Two rails carry the jigs on a welding positioner, and I need the member that ties them together near each end. The rails are box section, 80 mm wide and 120 mm high, with their centres 480 mm apart. Your part is welded between their inner faces and closed off by them. A 380 mm wide hanger plate is welded along its outer side and brings in up to 3.9 kN m of drive torque, trying to roll the pair of rails over. The finished frame is stress relieved at 580 C, then painted. It turns all the way round in use. That makes 480 pieces a year.

The gap between the rails is 480 - 80 = 400 mm, and that is the length. I use the rails' own section, 80 x 120 mm with 5 mm walls in S235. The ends then meet a rail of equal height, and the tall side gives the hanger plate a broad seat. It also means one bar size in the rack.

The rail's side is flat for only 100 mm of its 120, between corners of 10 mm radius. The tube's upright walls butt there and take fillets. Its top and bottom walls face the round corners, across a gap that opens from 1.3 mm at the inside to 10 mm at the outside. Fill those four gaps with groove welds over the tube's full width, flush with the rails; a fillet can't be laid there.

Torque fed in at the middle bends each half with 3.9 / 2 = 1.95 kN m. The section modulus is about 59 cm3, so that's 33 MPa, before counting the hanger's own stiffness.

Once welded in, the tube is sealed at both ends, and trapped air would build up pressure in the furnace. One 6 mm hole in the underside lets it out. Otherwise it's two square saw cuts.

The part in OpenSCAD (millimetres):

```openscad
// Cross tube, drawn on end: its length runs along z, its height along y, and its underside is at -y.

$fn = 96;

RAIL_W = 80;
RAIL_H = 120;
RAIL_WALL = 5;
RAIL_R = 10;
RAIL_X = 240;
CROSS_L = 2 * RAIL_X - RAIL_W;
TUBE_VENT_D = 6;

eps = 0.5;

module rounded_rectangle(w, h, r) {
    offset(r) square([w - 2 * r, h - 2 * r], center = true);
}

module box_tube(w, h, wall, r, length) {
    linear_extrude(length, center = true)
        difference() {
            rounded_rectangle(w, h, r);
            rounded_rectangle(w - 2 * wall, h - 2 * wall, r - wall);
        }
}

difference() {
    box_tube(RAIL_W, RAIL_H, RAIL_WALL, RAIL_R, CROSS_L);

    // underneath, as the rails shut both ends
    translate([0, -RAIL_H / 2 - eps, 0])
        rotate([-90, 0, 0])
            cylinder(d = TUBE_VENT_D, h = RAIL_WALL + 2 * eps);
}
```
